- Turns a robot's hollow tool flange from a pinion that stands square to it, at 6.2:1. Rated 9 N m, peak 27 N m. 400 a year.
- Datum: where the two axes cross; distances run forward along the flange's axis.
- Pinion: 10 teeth, module 1.25, 20°, shift +0.45, tip diameter 15.7, root diameter 10.5. Its teeth lie 37 to 48 from the flange's axis.
- Flange: rear journal 50, then a shoulder at 18.15 with six M4 threads on a 60 circle; from there on it is 70 in diameter.
- A crossed roller bearing sits on the 70 diameter with its inner ring's rear face at 51. That ring must be clamped against a collar in front of it.
- Housing: bore 91, floor at 4. A shim behind the bearing's outer ring, 0.3 as drawn and picked from 0.1 to 0.4, sets the wheel's distance from the pinion.
- It runs in grease and must have little play.

Ten pinion teeth at 6.2:1 give 62 on the wheel. A crown wheel suits this better than bevels, because the spur pinion needn't be set along its own axis; only the wheel's distance sets the mesh.

The teeth lie between radii 38 and 44.5, inside the pinion's length and 1 clear of the housing. Their tops at 5.6 clear the pinion's root by 0.35, and the gaps' floor at 8.4 clears its tips by 0.55. The peak tooth force is 27 N m / 0.041 m = 660 N.

Wheel and pinion teeth are each 0.08 thin, which as drawn leaves 0.16 of play at the teeth, or 0.2° at the flange. A thinner shim behind the bearing brings the wheel closer and takes it out. With the thinnest, the wheel comes 0.2 closer, and its tops still clear the pinion's root by 0.15.

The wheel also clamps the bearing. A skirt, 78 outside and 70.4 inside, reaches forward to 51. The web's front is at 18, 0.15 short of the flange's shoulder, so the six screws load the ring and not the shoulder.

The gaps change shape along the radius, so no ordinary hob cuts them. The blank is turned from 16MnCr5, and the gaps are roughed with end mills and finished with ball mills. After case-hardening the pilot and the skirt's front face are ground in one setting, so that the teeth run true and the bearing's ring is clamped flat, and the teeth are lapped with their pinion; the two stay a pair.

The model, in build123d:

```python
"""J6 crown wheel. Its skirt clamps the bearing's inner ring against the flange's collar."""

import math
from typing import NamedTuple
from build123d import *

DOWN = (0, 0, -1)
CUT = Mode.SUBTRACT
PITCH = {3: 0.5, 4: 0.7, 5: 0.8, 6: 1, 8: 1.25, 10: 1.5, 12: 1.75, 14: 2, 16: 2}
TAP_DRILL = {3: 2.5, 4: 3.3, 5: 4.2, 6: 5, 8: 6.8, 10: 8.5, 12: 10.2, 14: 12, 16: 14}
CLEAR = {3: 3.4, 4: 4.5, 5: 5.5, 6: 6.6, 8: 9, 10: 11, 12: 13.5, 14: 15.5, 16: 18, 20: 22}
POINT = 140
LEAD = 0.6  # lead-in chamfer of seats and spigots
BACKLASH = 0.08  # each gear's teeth are so much thinner


def polar(r, degrees, centre=(0, 0)):
    return centre[0] + r * math.cos(math.radians(degrees)), centre[1] + r * math.sin(math.radians(degrees))


def ring(pcd, count, start=0):
    return [polar(pcd / 2, start + 360 * k / count) for k in range(count)]


def facing(out, origin=(0, 0, 0)):
    """A plane through origin that looks along out. Its x is the part's x, or the part's y if it looks along x."""
    return Plane(origin, x_dir=(0, 1, 0) if out[0] else (1, 0, 0), z_dir=out)


def outline(*points):
    """A face through corners (x, y), or (x, y, radius) where they are rounded."""
    edges, marks = [], []
    for before, here, after in zip(points[-1:] + points[:-1], points, points[1:] + points[:1]):
        at = Vector(here[:2])
        if len(here) == 2 or not here[2]:
            marks.append([at])
            continue
        a, b = (Vector(before[:2]) - at).normalized(), (Vector(after[:2]) - at).normalized()
        half = math.acos(a.dot(b)) / 2
        run = here[2] / math.tan(half)
        marks.append([at + a * run, at + (a + b).normalized() * (here[2] / math.sin(half) - here[2]), at + b * run])
    for here, after in zip(marks, marks[1:] + marks[:1]):
        if len(here) == 3:
            edges.append(Edge.make_three_point_arc(*here))
        if (here[-1] - after[0]).length > 1e-6:
            edges.append(Edge.make_line(here[-1], after[0]))
    return upward(Face(Wire(edges)))


def upward(face):
    return face if face.normal_at().Z > 0 else -face


def turned(*profile, on=Plane.XY, mode=Mode.ADD):
    """Revolves a profile of (radius, z) corners about the plane's normal."""
    return revolve(on.location * (Plane.XZ * outline(*profile)), Axis(on.origin, on.z_dir), mode=mode)


class Holes(NamedTuple):
    """Like holes that enter the plane from its outside."""
    on: Plane
    at: list
    d: float
    depth: float
    kind: str = "drill"  # or "tap", "ream"
    blind: bool = False
    sunk: tuple = ()  # counterbore: diameter, depth
    fine: float = 0  # pitch of a fine thread
    through: float = 0  # the drill goes on so far under a short thread
    point: float = POINT

    @property
    def pitch(self):
        return self.fine or PITCH.get(self.d, 0)

    @property
    def core(self):
        """The drill's diameter."""
        return {"drill": self.d, "ream": round(self.d - 0.2, 1), "tap": self.d - self.fine if self.fine else TAP_DRILL.get(self.d)}[self.kind]

    @property
    def drilled(self):
        """How deep the drill's full diameter goes."""
        return self.through or self.depth + self.blind * {"drill": 0, "ream": 1, "tap": 2 * self.pitch}[self.kind]

    def threads(self):
        ends = [[list(self.on.from_local_coords((x, y, -z))) for z in (0, self.depth)] for x, y in self.at]
        return [{"male": False, "d": self.d, "pitch": self.pitch, "from": a, "to": b} for a, b in ends]

    def seats(self, lift=0):
        """Where the heads of the screws in these holes bear."""
        return [self.on.location * Pos(x, y, lift - (self.sunk[1] if self.sunk else 0)) for x, y in self.at]


def clearance(on, at, m, depth, sunk=()):
    return Holes(on, at, CLEAR[m], depth, sunk=sunk)


def drill(*tables):
    for h in tables:
        r, core = h.d / 2, h.core / 2
        mouth = [(0, 0), (h.sunk[0] / 2, 0), (h.sunk[0] / 2, -h.sunk[1]), (r, -h.sunk[1])] if h.sunk else [(0, 0), (r, 0)]
        run_out = [(core, -h.depth), (core, -h.drilled)] if h.drilled > h.depth else []
        tip = h.drilled + h.blind * core / math.tan(math.radians(h.point / 2))
        tool = Solid.revolve(Plane.XZ * outline(*mouth, (r, -h.depth), *run_out, (0, -tip)), 360, Axis.Z)
        add([h.on.location * Pos(x, y) * tool for x, y in h.at], mode=CUT)


WRIST_FRONT = 66
J6_BEARING = (70, 100, 13)
J6_BACK_SEAL = (50, 65, 8)
CAP_SPIGOT = 2
J6_SEAT_X = WRIST_FRONT - CAP_SPIGOT - J6_BEARING[2]
J6_MODULE, J6_PINION, J6_CROWN, J6_SHIFT = 1.25, 10, 62, 0.45  # after hardening, pinion and crown wheel are lapped together and stay a pair
CROWN_R, CROWN_TOP, CROWN_ROOT, CROWN_WEB = (38, 44.5), 5.6, 8.4, (12, 18)
FLANGE_COLLAR = 78
FLANGE_PCD = 60
CROWN_HOLES = clearance(facing(DOWN, (0, 0, CROWN_WEB[0])), ring(FLANGE_PCD, 6), 4, CROWN_WEB[1] - CROWN_WEB[0])


def crown_gap(radius, height):
    """Half the width of a gap in the crown wheel. At each radius its teeth are the rack that the pinion rolls on there."""
    rolling = radius * J6_PINION / J6_CROWN
    alpha = math.acos(J6_MODULE * J6_PINION / 2 * math.cos(math.radians(20)) / rolling)
    involute = [math.tan(a) - a for a in (math.radians(20), alpha)]
    half = rolling * ((math.pi / 2 + 2 * J6_SHIFT * math.tan(math.radians(20))) / J6_PINION + involute[0] - involute[1])
    return max(half + BACKLASH / 2 + (rolling - height) * math.tan(alpha), 0.52)  # a 1 mm cutter must pass


def crown_profile():
    inside, skirt, back = J6_BACK_SEAL[0] / 2, J6_BEARING[0] / 2 + 0.2, CROWN_WEB[0]
    return [(inside, back), (CROWN_R[0], back), (CROWN_R[0], CROWN_TOP), (CROWN_R[1], CROWN_TOP), (CROWN_R[1], CROWN_WEB[1]), (FLANGE_COLLAR / 2, CROWN_WEB[1] + 5.5), (FLANGE_COLLAR / 2, J6_SEAT_X),
            (skirt + LEAD, J6_SEAT_X), (skirt, J6_SEAT_X - LEAD), (skirt, CROWN_WEB[1]), (inside + LEAD, CROWN_WEB[1]), (inside, CROWN_WEB[1] - LEAD)]


sections, heights = [], [CROWN_TOP - 0.2 + k * (CROWN_ROOT - CROWN_TOP + 0.2) / 4 for k in range(5)]
for r in (CROWN_R[0] - 0.2, CROWN_R[0] + 1.5, sum(CROWN_R) / 2, CROWN_R[1] - 1.5, CROWN_R[1] + 0.2):
    flank = [(crown_gap(r, z), z) for z in heights]
    sections.append(Wire.make_polygon([(r, y, z) for y, z in flank] + [(r, -y, z) for y, z in flank[::-1]]))
gap = Solid.make_loft(sections, ruled=True)
with BuildPart() as wheel:
    turned(*crown_profile())
    with PolarLocations(0, J6_CROWN):
        add(gap, mode=CUT)
    drill(CROWN_HOLES)

result = wheel.part
```
